The control electronics of a classroom robot need a platform above its main deck. Origin above the axle's middle, x along the axle, front toward −y, mm.

Requirements:
- Stand on three M3 posts at (0, −45) and (±30, 25).
- Carry an 85 x 57 mm circuit board centred on (0, −6.5), on four spacers with M2.5 threads at (−39, −31.8), (38.5, 13.3), (−22.5, 15.5) and (22, −30.1).
- Let the battery lead through a 16 mm grommet at (0, 29).
- Offer some M3 fixing places at 10 mm spacing for small add-ons.
- Fit between two fenders 130 mm apart.
- Survive a hand pressing with 100 N at (0, −5).
- Be safe for children to handle; indoor use.

Yearly need: 1,000.

A 90 mm square covers the board and all three posts, with 5 mm from the front post's centre to the edge, and stays well inside the fenders.

The hand's load lies 40 mm behind the front post and 30 mm ahead of the rear pair, so the bending moment is 100 x 40 x 30 / 70 = 1,714 N·mm. Two holes cross that line and leave 83 mm of sheet. At 1 mm thick that is about 124 MPa, against 355 for S355. Stress gathers near the single front post, which the margin has to cover.

The spacer holes are 2.9 mm, a little loose for M2.5, so the three spacers that take the board's screws can line up with it. The fourth only props the board. M3 slots along the front and rear edges, and a few further in, take add-ons. There are two spare small holes near the front edge.

The part is flat, so laser cutting, tumbling and powder coating finish it without a tool.

The model, in FreeCAD:

```python
"""Shelf."""

import FreeCAD as App
import Part
from FreeCAD import Vector

SHEET = 1
GRID = 10
M3_HOLE = 3.4
M25_HOLE = 2.7
WAIST = 1.2  # of a dog-bone slot
CORNER_R = 5
SHELF = 90
SHELF_Y = -5
SHELF_SLOTS_X = (15, 35)
SHELF_TRIPLE_Y = -30
SHELF_SIDE_SLOT = (25, -10)
SHELF_SPARE_HOLES = [(-29, -37), (42, -36)]
SHELF_POSTS = [(0, -45), (-30, 25), (30, 25)]  # one at the front, two at the rear
GROMMET_Y = 29
GROMMET_HOLE = 16
BOARD_Y = -6.5
BOARD_SCREWS = [(-39, -25.3), (38.5, 19.8), (-22.5, 22)]  # from the board's middle: one at the front, two at the rear
BOARD_REST = (22, -23.6)  # the fourth spacer, which props the board without a screw
SIDES = (-1, 1)


def dog_bone(holes=2):
    """Holes at the grid's pitch along y, joined by hollow waists."""
    r = M3_HOLE / 2
    flank_r = ((GRID / 2) ** 2 + (WAIST / 2) ** 2 - r ** 2) / (2 * r - WAIST)
    share = r / (r + flank_r)  # where a flank touches its hole
    touch_x, touch_y = (flank_r + WAIST / 2) * share, GRID / 2 * (1 - share)
    waists = [(k - (holes - 2) / 2) * GRID for k in range(holes - 1)]
    edges = []
    for s in (1, -1):  # up the right side, then down the left
        for y in waists:
            start = Vector(s * touch_x, s * (y - touch_y), 0)
            end = Vector(s * touch_x, s * (y + touch_y), 0)
            edges.append(Part.Arc(start, Vector(s * WAIST / 2, s * y, 0), end).toShape())
            if y == waists[-1]:  # round the end hole
                middle = Vector(0, s * (y + GRID / 2 + r), 0)
                after = Vector(-s * touch_x, s * (y + touch_y), 0)
            else:
                middle = Vector(s * r, s * (y + GRID / 2), 0)
                after = Vector(s * touch_x, s * (y + GRID - touch_y), 0)
            edges.append(Part.Arc(end, middle, after).toShape())
    return Part.Face(Part.Wire(edges)).extrude(Vector(0, 0, SHEET))


def hole(diameter, x, y):
    return Part.makeCylinder(diameter / 2, SHEET, Vector(x, y, 0))


slot, triple = dog_bone(), dog_bone(3)
slot_across = slot.rotated(Vector(0, 0, 0), Vector(0, 0, 1), 90)
triple_across = triple.rotated(Vector(0, 0, 0), Vector(0, 0, 1), 90)
edge_rows = [SHELF_Y + s * (SHELF - GRID) / 2 for s in SIDES]

shelf = Part.makeBox(SHELF, SHELF, SHEET, Vector(-SHELF / 2, SHELF_Y - SHELF / 2, 0))
shelf = shelf.makeFillet(CORNER_R, [e for e in shelf.Edges if e.BoundBox.ZLength > SHEET / 2])

cuts = [slot_across.translated(Vector(s * x, y, 0)) for s in SIDES for x in SHELF_SLOTS_X for y in edge_rows]
cuts.append(triple_across.translated(Vector(0, SHELF_TRIPLE_Y, 0)))
cuts += [slot.translated(Vector(s * SHELF_SIDE_SLOT[0], SHELF_SIDE_SLOT[1], 0)) for s in SIDES]
cuts += [hole(M3_HOLE, x, y) for x, y in SHELF_POSTS]
cuts += [hole(M25_HOLE + 0.2, x, y)
         for x, y in (*SHELF_SPARE_HOLES, *[(x, BOARD_Y + y) for x, y in (*BOARD_SCREWS, BOARD_REST)])]
cuts.append(hole(GROMMET_HOLE, 0, GROMMET_Y))

result = shelf.cut(cuts)
Part.show(result)
```
